An air cylinder without a rod balances the weight of a lift carriage. Its slider runs beside the carriage, and this part carries the force from one to the other.

- Datum: the midpoint between two M8 screws, 44 mm apart along the lift's travel.
- The screws come through the carriage plate, pass the part and enter the slider.
- Carriage plate and slider face each other, parallel, 72 mm apart.
- The slider's face is 40 mm wide and 150 mm long, centred on the screws.
- A fixed rail plate passes 27 mm to one side of the screws' line; keep 10 mm clear of it.
- Force: up to 750 N along the travel.
- It rides on the moving carriage, so weight counts.
- 100 a year.

The part is a spacer that also carries shear, so a plain block does. It is sawn from 30 x 70 mm flat bar, milled to 72 mm so that its ends are flat and parallel and don't cant the slider, and drilled through for the two screws. Aluminium 6061-T6 keeps it at about 0.4 kg.

Its 30 mm width lies within the slider's face. It leaves 12 mm to the rail plate and 10.5 mm of metal beside each 9 mm hole.

The height matters more. The 750 N acts across 72 mm and tries to tip the block with 54 N m. At 70 mm high the block bears on its far edge, 57 mm from the more heavily loaded screw, which then carries 54,000 / 57 = 0.95 kN. That is a small part of an M8 screw's clamping force, so the joint stays shut. Bending in the block, less its two holes, is only 54,000 / 22,700 = 2.4 MPa.

The model, in FreeCAD:

```python
"""Balance link. x runs from the carriage plate (155) to the slider (227), and z along the lift's travel.
The origin is not the datum: the midpoint between the screws lies at y = 273, z = 0."""

import FreeCAD as App
import Part
from FreeCAD import Vector

X = Vector(1, 0, 0)


def pair(half, middle=0):
    return middle - half, middle + half


CLEARANCE = {3: 3.4, 4: 4.5, 5: 5.5, 6: 6.6, 8: 9, 10: 11, 12: 13.5, 16: 17.5, 20: 21, 24: 25}  # ISO 273
RAIL_30_TOP = 45
COLUMN_X = 200
COLUMN_Y = (300, 500)
BALANCER = 54
BALANCER_X = 266
BALANCER_SLIDER = (12, 150)
BALANCER_Y = COLUMN_Y[0] - BALANCER / 2
LIFT_PLATE = 25
LIFT_PLATE_X = COLUMN_X - RAIL_30_TOP - LIFT_PLATE
BALANCE_REACH = BALANCER_X - BALANCER / 2 - BALANCER_SLIDER[0] - LIFT_PLATE_X - LIFT_PLATE
BALANCE_BOLTS_SIZE = 8
BALANCE_BOLTS_GRIP = BALANCE_REACH + 16
BALANCE_BOLTS_POINTS = [Vector(LIFT_PLATE_X + LIFT_PLATE - 16, BALANCER_Y, z) for z in pair(22)]  # under the heads


def cuboid(xs, ys, zs):
    return Part.makeBox(xs[1] - xs[0], ys[1] - ys[0], zs[1] - zs[0], Vector(xs[0], ys[0], zs[0]))


x = LIFT_PLATE_X + LIFT_PLATE
link = cuboid((x, x + BALANCE_REACH), pair(15, BALANCER_Y), pair(35))

# Clearance holes
for point in BALANCE_BOLTS_POINTS:
    link = link.cut(Part.makeCylinder(CLEARANCE[BALANCE_BOLTS_SIZE] / 2, BALANCE_BOLTS_GRIP, point, X))

result = link
Part.show(result)
```
